Design the right half of a toggle clamp's head; a mirrored half closes it. Datums: seam x0, cylinder joint y0, rod axis z0 (mm).

- Shaft at y83, z22.5: bush ⌀19 to x14, flange ⌀24 at x8.1–9; O-ring 16×1.5; crank sweeps R29, x0–8, from the nose down through 105°; the arm turns beyond x17.7.
- Clevis, on a ⌀12 rod: x0–14.5, z±7, pin travels y55–105 with a ⌀18 roller at x4–12.
- Hard strips: y46–113.2, outer edge x15, at z−12.7/−9 and z9.05/11.25.
- Stop: ⌀16 disc y113.9–115.4, ⌀10 neck, 3.6 wall.
- Gland spigot: ⌀20×3.5, with a small radius at its root.
- Sensor cartridge: 12 wide, y7–67, above z−18, entering from below at y0–18.
- Cylinder: M5 at x13, z±26. Underside cover: M4 at x12.5, y16.
- Fixture faces z22.5 and z−28.5: M5 at x10, y30/y50; 6H7 at x10, y40.
- Fixture side: M5 at y21/z14.5 and y41/z−15.5; 6H7 at y41/z14.5 and y21/z−15.5; keyway 8N9 at y31.

Holding lifts the bush and presses the lower strip at y105, 4.2 kN each. Yearly: 1,500.

The shell must hold shaft and lower strip together against 4.2 kN, and locate everything from one seam. I mill it from 6061-T6 plate, since 1,500 a year does not pay for a die.

The linkage's pockets open at the seam, so they are cut in one set-up. The clevis channel is 15 mm deep and the nose 17 mm, which leaves a 2 mm side wall. The roller presses on the floor, about 11 mm thick under its closed place, but the side wall ties that floor to the shaft's bush, so it carries the 4.2 kN and must not get thinner. If only the 20 mm of wall nearest the roller pulled, that would be 4,200 / (2 × 20) = 105 MPa, against a yield of about 240 MPa. The roller presses 8 mm inboard of the wall's middle, so bending comes on top: 4,200 × 8 = 33,600 Nmm. Those 20 mm of wall alone would see 33,600 / (20 × 2² / 6) = 2,520 MPa from it, far past yield, so the nose's end wall and the screwed seam must keep the floor from tilting. That they do is not yet shown: before the series I load a screwed pair of shells to 4.2 kN a side, and if the wall or the floor takes a set, the nose needs a thicker wall on its outside, and the arm must move out with it. The body widens to 23 mm at the fixture pads, to give the side threads depth.

Ledges at both ends of each strip slot are 0.04 mm tight, so the strips press in without screws. Four M4 threads, 9 mm deep, and two 5 mm dowel holes join the halves. The dowels are tight here and free in the other half. A 0.5 mm chamfer at the spigot's seat clears the radius at the spigot's root.

The part in CadQuery (millimetres):

```python
"""Right shell."""

import math
import cadquery as cq

PIVOT_Y, PIVOT_Z = 83, 22.5
CRANK_R = 21.3  # shaft to crank pin
LINK_L = PIVOT_Z  # square to the rod at dead centre
OVER_CENTRE = 0.6  # travel past dead centre, which locks the arm


def crank_pin_at(angle):
    """y and z of the crank pin with the arm open by this angle."""
    a = math.radians(angle)
    return PIVOT_Y + CRANK_R * math.cos(a), PIVOT_Z - CRANK_R * math.sin(a)


def clevis_pin_at(angle):
    """y of the clevis pin with the arm open by this angle."""
    y, z = crank_pin_at(angle)
    return y - math.sqrt(LINK_L**2 - z**2)


LOCKED_Y = clevis_pin_at(0) + OVER_CENTRE
PITCH = {4: 0.7, 5: 0.8, 8: 1.25}
DRILL_POINT = 140
LEAD_IN = 0.3
REAM_STOCK, REAM_SHORT = 0.2, 0.6
RUN_OUT = 1.6  # pitches of drilled hole under a tap
NOSE_Y, NOSE_HALF, NOSE_TOP, NOSE_CHIN = 119, 17, PIVOT_Z + 21, -21
BROW_Y, THROAT_Y = 85, 69  # where the nose's two slopes begin
PAD_HALF, PAD_END = 23, 52.5
SHOULDER_Y = PIVOT_Y - 25
BASE_END = SHOULDER_Y - 36
FRONT_Z, BACK_Z = PIVOT_Z, PIVOT_Z - 51  # the two mounting faces
BASE_TOP, BASE_BOTTOM, SHOULDER_TOP, SHOULDER_BOTTOM = FRONT_Z + 8, BACK_Z - 4.5, FRONT_Z + 5, BACK_Z - 2
HEAD_CHAMFER, SEAM_CHAMFER = 0.5, 0.25
HEAD_OUTLINE = [  # y, z, corner radius
    (0, BASE_BOTTOM + HEAD_CHAMFER, 0), (HEAD_CHAMFER, BASE_BOTTOM, 0), (BASE_END, BASE_BOTTOM, 0), (BASE_END, BACK_Z, 0), (SHOULDER_Y, BACK_Z, 0),
    (SHOULDER_Y, SHOULDER_BOTTOM, 0), (THROAT_Y, SHOULDER_BOTTOM, 30), (NOSE_Y, NOSE_CHIN, 10), (NOSE_Y, NOSE_TOP, 12),
    (BROW_Y, NOSE_TOP, 15), (SHOULDER_Y, SHOULDER_TOP, 0), (SHOULDER_Y, FRONT_Z, 0), (BASE_END, FRONT_Z, 0),
    (BASE_END, BASE_TOP, 0), (HEAD_CHAMFER, BASE_TOP, 0), (0, BASE_TOP - HEAD_CHAMFER, 0)]
MOUNT_THREAD, MOUNT_DOWEL, MOUNT_PITCH, MOUNT_DEPTH = 5, 6, 20, 7
MOUNT_X, MOUNT_Y = MOUNT_PITCH / 2, SHOULDER_Y - 8
MOUNT_THREADS = [(MOUNT_X, MOUNT_Y), (MOUNT_X, MOUNT_Y - MOUNT_PITCH)]
MOUNT_DOWELS = [(MOUNT_X, MOUNT_Y - MOUNT_PITCH / 2)]
MOUNT_DOWEL_DEPTH = 6
SIDE_Y, SIDE_Z, SIDE_PITCH = PIVOT_Y - 42, FRONT_Z - 8, 30
SIDE_THREADS = [(SIDE_Y - MOUNT_PITCH, SIDE_Z), (SIDE_Y, SIDE_Z - SIDE_PITCH)]
SIDE_DOWELS = [(SIDE_Y, SIDE_Z), (SIDE_Y - MOUNT_PITCH, SIDE_Z - SIDE_PITCH)]
SIDE_THREAD_DEPTH, SIDE_DOWEL_DEPTH = 10, 7
KEYWAY_W, KEYWAY_DEPTH, KEYWAY_Y = 7.98, 3.5, PIVOT_Y - 52  # the middle of 8 N9, to which its width is gauged
SHELL_SCREW = 4
SHELL_THREAD_DEPTH = 9
SHELL_SCREWS = [(10, 15), (66, -24), (98, -19), (100, 37.5)]
SHELL_DOWEL = 5
SHELL_DOWEL_DEPTH = 7.5
SHELL_DOWELS = [(15, 24), (82, -20.5)]
DOWEL_FIT = 0.02  # tight in the right shell, free in the left
ROLLER_D = 18
CLEVIS_HALF = 14.5
CLEVIS_HALF_H = 7
TRACK_FROM, TRACK_TO, TRACK_TIGHT = 46, 113.2, 0.04
TRACK_Z = -ROLLER_D / 2
TRACK_T = 3.7
ROOF_Z = ROLLER_D / 2 + 0.05
ROOF_T = 2.2
STOP_Y = LOCKED_Y + ROLLER_D / 2
STOP_FACE_T = 1.5
STOP_SEAT_D = 10
CLEVIS_ROOM = 0.5
CRANKCASE_DEPTH, CHANNEL_DEPTH, SLOT_HALF = 9, CLEVIS_HALF + CLEVIS_ROOM, 6.5
WALL_Y = STOP_Y + STOP_FACE_T
TRACK_BED, ROOF_BED = TRACK_Z - TRACK_T, ROOF_Z + ROOF_T
CHANNEL_FROM, CHANNEL_TO, CRANKCASE_LOW_ROOF = 30.5, STOP_Y + CLEVIS_ROOM, 12.5
CRANKCASE = [(CHANNEL_FROM, TRACK_BED, 4.5), (WALL_Y, TRACK_BED, 4.5), (WALL_Y, 31.3, 7), (70.5, 36.3, 12),
             (69, CRANKCASE_LOW_ROOF, 3), (CHANNEL_FROM, CRANKCASE_LOW_ROOF, 4.5)]
LEDGE_Y, LEDGE_Z = 48.5, CLEVIS_HALF_H + CLEVIS_ROOM
CHANNEL_SIDE = [(CHANNEL_FROM, LEDGE_Z, 4.2), (LEDGE_Y, LEDGE_Z, 0), (LEDGE_Y + 3, LEDGE_Z + 3, 4.5),
                (CHANNEL_TO - 6.5, LEDGE_Z + 3, 4.5), (CHANNEL_TO, 4, 5)]
CHANNEL = [(y, -z, r) for y, z, r in CHANNEL_SIDE] + CHANNEL_SIDE[::-1]


def strip_slot(low, high, r):
    """The slot of a hard strip; its round corners lie beyond the strip's ends."""
    return [(TRACK_FROM - r, low, r), (TRACK_TO + r, low, r), (TRACK_TO + r, high, r), (TRACK_FROM - r, high, r)]


TRACK_SLOT = strip_slot(TRACK_BED, TRACK_Z - TRACK_TIGHT, 1.6)
ROOF_SLOT = strip_slot(ROOF_Z + TRACK_TIGHT, ROOF_BED, 1.05)
ROD_WAY = [(-10, -7, 0), (42, -7, 0), (42, 7, 0), (-10, 7, 0)]
NOTCH_Z = 22  # from the rod's axis down to the roof of the sensor slot's mouth
SENSOR_SLOT = [(-10, -43, 0), (18, -43, 0), (18, -18, 3), (67, -18, 4.5), (67, 2, 0), (7, 2, 0), (7, -NOTCH_Z, 2), (-10, -NOTCH_Z, 0)]
SPIGOT_D = 20
SPIGOT_SEAT_DEPTH = 4
SPIGOT_SEAT_CHAMFER = 0.5  # it clears the radius at the root of the gland's spigot
BUSH_D = 19
BUSH_END_X = 14
SHAFT_SEAL_SEAT_D = 18.4
SHAFT_SEAL_END_X = 16
SHAFT_EXIT_D = 16.5
FLANGE_SCREW = 5
FLANGE_SCREW_X = 13
FLANGE_SCREW_Z = 26
FLANGE_THREAD_DEPTH = 10.5
COVER_SCREW = 4
COVER_SCREW_X = 12.5
COVER_SCREW_Y = 16
COVER_THREAD_DEPTH = 8


def outline(corners):
    """A closed wire on the YZ plane through corners (y, z, radius)."""
    points = [cq.Vector(y, z) for y, z, _ in corners]
    path = cq.Workplane("YZ")
    for i, (y, z, radius) in enumerate(corners):
        corner = points[i]
        back = (points[i - 1] - corner).normalized()
        ahead = (points[(i + 1) % len(points)] - corner).normalized()
        half = back.getAngle(ahead) / 2
        start = corner + back * (radius / math.tan(half))
        path = path.lineTo(start.x, start.y) if i else path.moveTo(start.x, start.y)
        if radius:
            middle = corner + (back + ahead).normalized() * (radius / math.sin(half) - radius)
            end = corner + ahead * (radius / math.tan(half))
            path = path.threePointArc((middle.x, middle.y), (end.x, end.y))
    return path.close()


def point_of(d):
    """Height of a drill's point."""
    return d / 2 / math.tan(math.radians(DRILL_POINT / 2))


def drilling(d, depth, pilot, below):
    """What a hole takes away under z = 0: its lead-in, d to the depth, the pilot drill below that, and the point."""
    return (
        cq.Workplane("XZ")
        .polyline([
            (0, 0), (d / 2 + LEAD_IN, 0), (d / 2, -LEAD_IN), (d / 2, -depth),
            (pilot / 2, -depth), (pilot / 2, -depth - below), (0, -depth - below - point_of(pilot))])
        .close()
        .revolve(360, (0, 0, 0), (0, 1, 0))
    )


def tapping(d, depth):
    return drilling(d, depth, round(d - PITCH[d], 1), RUN_OUT * PITCH[d])


def reaming(d, depth):
    return drilling(d, depth, round(d - REAM_STOCK, 1), REAM_SHORT)


def drill(body, hole, way, points):
    """The body with this hole at points on a face that looks this way."""
    for point in points:
        body = body.cut(hole.val().moved(cq.Plane(origin=point, normal=way).location))
    return body


shell = (
    outline(HEAD_OUTLINE).extrude(PAD_HALF)
    .cut(cq.Workplane("XY").box(PAD_HALF, NOSE_Y, 4 * NOSE_TOP, centered=(False, False, True))
         .translate((NOSE_HALF, PAD_END, 0)))
    .cut(cq.Workplane("XY").box(2 * KEYWAY_DEPTH, KEYWAY_W, 4 * NOSE_TOP)
         .translate((PAD_HALF, KEYWAY_Y, 0)))
)
shell = shell.faces(">X").edges().chamfer(HEAD_CHAMFER)
cheek = cq.selectors.BoxSelector(
    (NOSE_HALF - 0.01, SHOULDER_Y + 1, -2 * NOSE_TOP), (NOSE_HALF + 0.01, NOSE_Y + 1, 2 * NOSE_TOP))
shell = shell.edges(cheek).chamfer(HEAD_CHAMFER)
shell = shell.faces("<X").edges().chamfer(SEAM_CHAMFER)

# Room for crank, clevis, strips, rod and sensor module
for pocket, depth in ((CRANKCASE, CRANKCASE_DEPTH), (CHANNEL, CHANNEL_DEPTH), (TRACK_SLOT, CHANNEL_DEPTH),
                      (ROOF_SLOT, CHANNEL_DEPTH), (ROD_WAY, SLOT_HALF), (SENSOR_SLOT, SLOT_HALF)):
    shell = shell.cut(outline(pocket).extrude(depth))

# Seats of the shaft's bush and seal, of the gland's spigot and of the stop
X_DIR, Y_DIR = cq.Vector(1, 0, 0), cq.Vector(0, 1, 0)
for d, depth in ((BUSH_D, BUSH_END_X), (SHAFT_SEAL_SEAT_D, SHAFT_SEAL_END_X), (SHAFT_EXIT_D, PAD_HALF)):
    shell = shell.cut(cq.Solid.makeCylinder(d / 2, depth, cq.Vector(0, PIVOT_Y, PIVOT_Z), X_DIR))
shell = (
    shell
    .cut(cq.Solid.makeCone(BUSH_D / 2 + LEAD_IN, BUSH_D / 2, LEAD_IN,
                           cq.Vector(CRANKCASE_DEPTH, PIVOT_Y, PIVOT_Z), X_DIR))
    .cut(cq.Solid.makeCylinder(SPIGOT_D / 2, SPIGOT_SEAT_DEPTH, cq.Vector(0, 0, 0), Y_DIR))
    .cut(cq.Solid.makeCone(SPIGOT_D / 2 + SPIGOT_SEAT_CHAMFER, SPIGOT_D / 2, SPIGOT_SEAT_CHAMFER,
                           cq.Vector(0, 0, 0), Y_DIR))
    .cut(cq.Solid.makeCylinder(STOP_SEAT_D / 2, NOSE_Y - LOCKED_Y, cq.Vector(0, STOP_Y, 0), Y_DIR))
)

# Mounting holes
for way, z in ((1, FRONT_Z), (-1, BACK_Z)):
    shell = drill(shell, tapping(MOUNT_THREAD, MOUNT_DEPTH), (0, 0, way), [(x, y, z) for x, y in MOUNT_THREADS])
    shell = drill(shell, reaming(MOUNT_DOWEL, MOUNT_DOWEL_DEPTH), (0, 0, way), [(x, y, z) for x, y in MOUNT_DOWELS])
shell = drill(shell, tapping(MOUNT_THREAD, SIDE_THREAD_DEPTH), (1, 0, 0), [(PAD_HALF, y, z) for y, z in SIDE_THREADS])
shell = drill(shell, reaming(MOUNT_DOWEL, SIDE_DOWEL_DEPTH), (1, 0, 0), [(PAD_HALF, y, z) for y, z in SIDE_DOWELS])

# Threads for the cylinder and the slot cover
shell = drill(shell, tapping(FLANGE_SCREW, FLANGE_THREAD_DEPTH), (0, -1, 0),
              [(FLANGE_SCREW_X, 0, z) for z in (FLANGE_SCREW_Z, -FLANGE_SCREW_Z)])
shell = drill(shell, tapping(COVER_SCREW, COVER_THREAD_DEPTH), (0, 0, -1), [(COVER_SCREW_X, COVER_SCREW_Y, BASE_BOTTOM)])

shell = drill(shell, tapping(SHELL_SCREW, SHELL_THREAD_DEPTH), (-1, 0, 0), [(0, y, z) for y, z in SHELL_SCREWS])
shell = drill(shell, reaming(SHELL_DOWEL - DOWEL_FIT, SHELL_DOWEL_DEPTH), (-1, 0, 0), [(0, y, z) for y, z in SHELL_DOWELS])

result = shell
```
